- This layer forms the core of a display figure's right leg and passes up into its sheet-metal body.
- Datum: bottom of the toe; lengths run back, heights up.
- Below: a board, with a 6 mm dowel glued 10 mm up into this layer at 84, and a 4.2 mm tapping screw reaching 24.5 mm up at 60.
- Above: the body's floor, underside at height 120, with an opening from 61 to 164.
- Outer side: a foot-shaped layer 160 mm long, its shin front at 43.
- Inner side: a 6 mm packer starting 12 mm behind the toe and rising to 170. The groove this leaves should look 12 mm wide.
- Beyond the packer, a layer rising to 191 is fixed to the body at height 140 and needs backing.
- Three 4 mm screws cross at (32, 42), (128, 42) and (98, 96).
- Quantity: one a year, for indoor use.

The leg has to stand on the board and also reach through the floor, so the profile is a foot with a broad tenon on top. It is routed from 19 mm pine.

The tenon runs from 66 to 160 mm, which leaves 5 mm in front and 4 mm behind in the opening. It rises to 191 mm, level with the inner layer, and backs it through the packer up to 170 mm, which is 30 mm above that layer's fixing to the body. Over the top 21 mm a 6 mm gap stays between them. In front of it a shoulder at 120 mm comes up under the floor.

At the toe a rebate 10 mm long and 6 mm deep doubles the packer's 6 mm gap into the 12 mm groove.

Three 4.5 mm holes let the leg screws pass and pull the layers together. The sole has a 6.1 mm dowel hole, 10 mm deep, and a 2.9 mm pilot, 28 mm deep. Both are drilled in a jig on the centre of the thickness, so about 6.4 mm of wood stands on each side of the dowel.

The part in OpenSCAD (millimetres):

```openscad
// Right leg middle, lying on its outer face: x runs back from the toe, y is the height, z points to the packer.

$fn = 96;
eps = 0.01;

DOWEL_HOLE = 6.1;
CLEAR_4 = 4.5;
PILOT_4_2 = 2.9;
SOLE_PILOT_DEPTH = 28;
PINE = 19;
PACKER_T = 6;
FOOT_L = 160;
FOOT_H = 72;
HIP_Z = 120;
RIGHT_TOE = [-165, -129];
SHIN = 43;
TENON_FRONT = 66;
TENON_TOP = 191;
RIGHT_FOOT = [[SHIN, HIP_Z, 1], [SHIN, FOOT_H - 3, 10], [0, FOOT_H - 1, 2], [0, 0, 1], [FOOT_L, 0, 1]];
RIGHT_TALL = concat(RIGHT_FOOT, [
    [FOOT_L, 176, 8], [150, TENON_TOP, 8], [TENON_FRONT, TENON_TOP, 2], [TENON_FRONT, HIP_Z, 5]
]);
TOE_GROOVE_W = 12;
TOE_GROOVE_DEPTH = 10;
RIGHT_LEG_SCREWS = [[32, 42], [128, 42], [98, 96]];
RIGHT_SOLE_SCREW = 60;
SOLE_DOWEL_Y = -45;
SOLE_DOWEL_DEPTH = 10;
RIGHT_DOWEL_AT = SOLE_DOWEL_Y - RIGHT_TOE[1];

function xy(c) = [c[0], c[1]];
function unit(v) = v / norm(v);

// Arc of radius r that rounds corner p between its neighbours a and b.
function corner_arc(a, p, b, r, steps = 24) =
    let (
        u = unit(a - p),
        v = unit(b - p),
        half = acos(u * v) / 2,
        centre = p + unit(u + v) * r / sin(half),
        from = p + u * r / tan(half) - centre,
        start = atan2(from[1], from[0]),
        sweep = (cross(u, v) < 0 ? 1 : -1) * (180 - 2 * half)
    )
    [for (i = [0 : steps])
        let (t = start + sweep * i / steps)
        centre + r * [cos(t), sin(t)]];

// A closed outline through [u, v, radius] corners.
module outline(corners) {
    n = len(corners);
    polygon([
        for (i = [0 : n - 1])
            each corner_arc(
                xy(corners[(i + n - 1) % n]),
                xy(corners[i]),
                xy(corners[(i + 1) % n]),
                corners[i][2]
            )
    ]);
}

// A blind hole up into the sole, in the middle of the board's thickness.
module sole_hole(x, d, depth) {
    translate([x, -eps, PINE / 2])
        rotate([-90, 0, 0])
            cylinder(d = d, h = depth + eps);
}

difference() {
    linear_extrude(PINE)
        outline(RIGHT_TALL);

    // toe groove
    translate([-eps, -FOOT_H / 2, PINE + PACKER_T - TOE_GROOVE_W])
        cube([TOE_GROOVE_DEPTH + eps, 2 * FOOT_H, TOE_GROOVE_W - PACKER_T + eps]);

    for (p = RIGHT_LEG_SCREWS)
        translate([p[0], p[1], -eps])
            cylinder(d = CLEAR_4, h = PINE + 2 * eps);

    sole_hole(RIGHT_SOLE_SCREW, PILOT_4_2, SOLE_PILOT_DEPTH);
    sole_hole(RIGHT_DOWEL_AT, DOWEL_HOLE, SOLE_DOWEL_DEPTH);
}
```
